When a drone's flight platform is latched onto its tank module, something must keep the joint from rattling. Six such pieces sit on the module's two flat seats, each 26 mm wide, and press against the platform's flat floor. The latched gap is 5 mm. Play in the latch and give in its shaft and frame use up about 1.4 mm of any interference, and each piece should still push with about 150 N. On the seat, the tightest place is the 25 mm between the edge of a locating hole and a screw head. The pieces meet water, dust and crop chemicals, and the joint is opened often. At six a machine, 30,000 are needed a year.

I choose a solid block of EPDM at 60 Shore A, since it stands water and weather and has no cells to collapse. Water-based sprays do it little harm, but the oils and solvents in some crop chemicals swell it, so splashes are rinsed off and a swollen block is replaced. It is a plain prism, so a steel-rule die cuts it from 7 mm sheet and no mould is needed.

In a 5 mm gap it stands 2 mm over. The latch and frame take 1.4 mm, which leaves 0.6 mm, or 9% squeeze. With an effective stiffness of about 5.3 MPa for this shape, 18 × 18 mm gives 0.086 × 5.3 × 324 = 147 N. That force is an estimate to be tested, because it depends on the give of the frame. It depends on the sheet too: each 0.1 mm of thickness moves it by up to 25 N, and common sheet can be 0.5 mm out. So the sheet is ordered to 7 ± 0.2 mm, which holds this scatter to about 50 N either way.

The 18 mm side leaves more than 3 mm to the hole and to the screw head. Corners are rounded to 2 mm. The flat underside suits gluing.

The model, in build123d:

```python
"""Buffer. Solid rubber of 60 Shore A, drawn as cut. The latch's play and the give of its shaft and of the frame take most of what stands over;
the rest keeps the module tight at full thrust"""

from build123d import *

BUFFER_SIDE = 18
BUFFER_FREE = 7
ADD = Mode.ADD


def tile(length, width, corner=0, at=(0, 0), turn=0):
    with BuildSketch() as sketch:
        with Locations(at):
            if corner:
                RectangleRounded(length, width, corner, rotation=turn)
            else:
                Rectangle(length, width, rotation=turn)
    return sketch.sketch


def prism(sketch, start, end, draft=0, mode=ADD, on=Location()):
    """Extrudes a sketch from z = start to z = end of a place; with draft it narrows toward end."""
    solid = extrude(sketch, abs(end - start), dir=(0, 0, 1), taper=draft, mode=Mode.PRIVATE).solid()
    solid = solid.mirror(Plane.XY) if end < start else solid
    add(solid.moved(on * Pos(0, 0, start)), mode=mode)


with BuildPart() as buffer:
    prism(tile(BUFFER_SIDE, BUFFER_SIDE, 2), 0, BUFFER_FREE)

result = buffer.part
```
